A satellite receiver with a compass stands on a 20 mm tube above a drone's deck, and this piece holds the tube's lower end. The tube must come out for transport and go back at the same heading. With the origin on the deck, the tube's axis leans 20° from vertical toward +x. Along that axis, the tube starts at 15 mm, has a 3.2 mm hole right through along y at 22 mm, and a 7 mm lead hole on its +y side at 34 mm.

The deck has M3 threads on a 20 mm radius at 60°, 180° and 300° from +x. A screw head, 5.5 mm across and 3 mm high, stands on the deck at (5, 8). Someone may knock the receiver with 30 N, 133 mm up. Two a year.

A leaning socket with a slit, side holes and a pocket underneath is awkward to machine and simple to print, so it is one piece of powder-printed PA12, which is also tough enough to flex when clamped.

The socket holds the tube over 31 mm, with 0.1 mm of play on the diameter. Powder printing can stray by 0.3 mm, which would leave the bore 0.2 mm too tight, so it is printed as drawn and sanded until the tube slides in. A 1.2 mm slit splits it, and an M3 cross bolt at 22 mm draws the halves together. The bolt also passes through the tube, so it fixes the compass's heading, and taking it out frees the mast. A round 9 mm opening for the lead would end 7.5 mm below the socket's rim, and the tube couldn't be lifted until the lead was unplugged and drawn back through the tube's 7 mm hole, which few plugs pass. So the opening is a slot, 9 mm wide, from 29.5 mm up through the rim at 46 mm, and the lead lifts out with the tube.

The knock gives 30 × 0.133 = 4 N m at the deck. The flange, 4.5 mm thick with three lobes, spreads this: in the worst direction one screw holds at 36 mm from the tipping edge, with about 110 N. The slot leaves two horns on the socket's +y side. Even if they carry nothing, the tube still bears there from 15 to 29.5 mm. The knock lands 133 / cos 20° = 142 mm up the tube, so it bends that half of the socket at its root, at 15 mm, with 30 × 0.127 = 3.8 N m. The half ring there, about 2.7 mm thick, has a section modulus of about 158 mm³, which makes 24 MPa, half of the 48 MPa or so that printed PA12 bears. Before the tube bears at the slot's foot, its play lets it push the horns out by 0.1 × 31 / 14.5 − 0.1 = 0.11 mm, a strain of about 0.5%, which PA12 takes without harm. A pocket 6.6 mm across and 3.6 mm deep clears the screw head.

CAD program (build123d, mm):

```python
"""Mast foot. A slit socket, which the cross bolt draws onto the mast."""

from math import cos, radians, sin
from build123d import *

PLATE_T = 2
M3_CLEAR = 3.2
CLAMP_H = 34
HIP_SCREW_XS = (57, 76)
MAST_AT = (-81, 10)
MAST_LEAN = 20
MAST_D = 20
MAST_START = 15
MAST_SCREW_R = 20
MAST_FLANGE = 4.5
MAST_BOLT_AT = 22
MAST_HOLE_AT = 34
MAST_GRIP = 28
UP = (Align.CENTER, Align.CENTER, Align.MIN)
DOWN = (Align.CENTER, Align.CENTER, Align.MAX)
CUT = Mode.SUBTRACT


def polar(r, angle, across=0):
    a = radians(angle)
    return (r * cos(a) - across * sin(a), r * sin(a) + across * cos(a))


MAST_SCREWS = [polar(MAST_SCREW_R, a) for a in (60, 180, 300)]
MAST_TILT = Rot(0, MAST_LEAN, 0)
FOOT_PLAY = 0.1
FOOT_SOCKET = 46
AFT = Rot(-90, 0, 0)  # turns Z to +Y

with BuildPart() as foot:
    with BuildSketch():
        Circle(14)
    with BuildSketch(Plane(MAST_TILT).offset(FOOT_SOCKET)):
        Circle(12)
    loft()
    with BuildSketch():
        Circle(16.5)
        with Locations(*MAST_SCREWS):
            Circle(5.5)
            Circle(M3_CLEAR / 2, mode=CUT)
    extrude(amount=MAST_FLANGE)
    with Locations(MAST_TILT * Pos(0, 0, MAST_BOLT_AT) * AFT):
        Cylinder(4, MAST_GRIP)
        Cylinder(M3_CLEAR / 2, MAST_GRIP, mode=CUT)
    with Locations(MAST_TILT * Pos(0, 0, MAST_START)):
        Cylinder((MAST_D + FOOT_PLAY) / 2, 40, align=UP, mode=CUT)
        Box(40, 1.2, 40, align=UP, mode=CUT)
    with Locations(MAST_TILT * Pos(0, 0, FOOT_SOCKET)):
        Cone(MAST_D / 2, MAST_D / 2 + 0.7, 0.7, align=DOWN, mode=CUT)
    # slot for the GNSS lead, open at the rim so that the lead lifts out with the mast
    with BuildSketch(Plane(MAST_TILT * Pos(0, 0, MAST_HOLE_AT) * AFT)):
        with Locations((0, -10)):
            SlotCenterToCenter(20, 9, rotation=90)
    extrude(amount=20, mode=CUT)
    with Locations((-HIP_SCREW_XS[1] - MAST_AT[0], (CLAMP_H + PLATE_T) / 2 - MAST_AT[1])):
        Cylinder(3.3, 3.6, align=UP, mode=CUT)  # room for a hip screw's head

result = foot.part
```
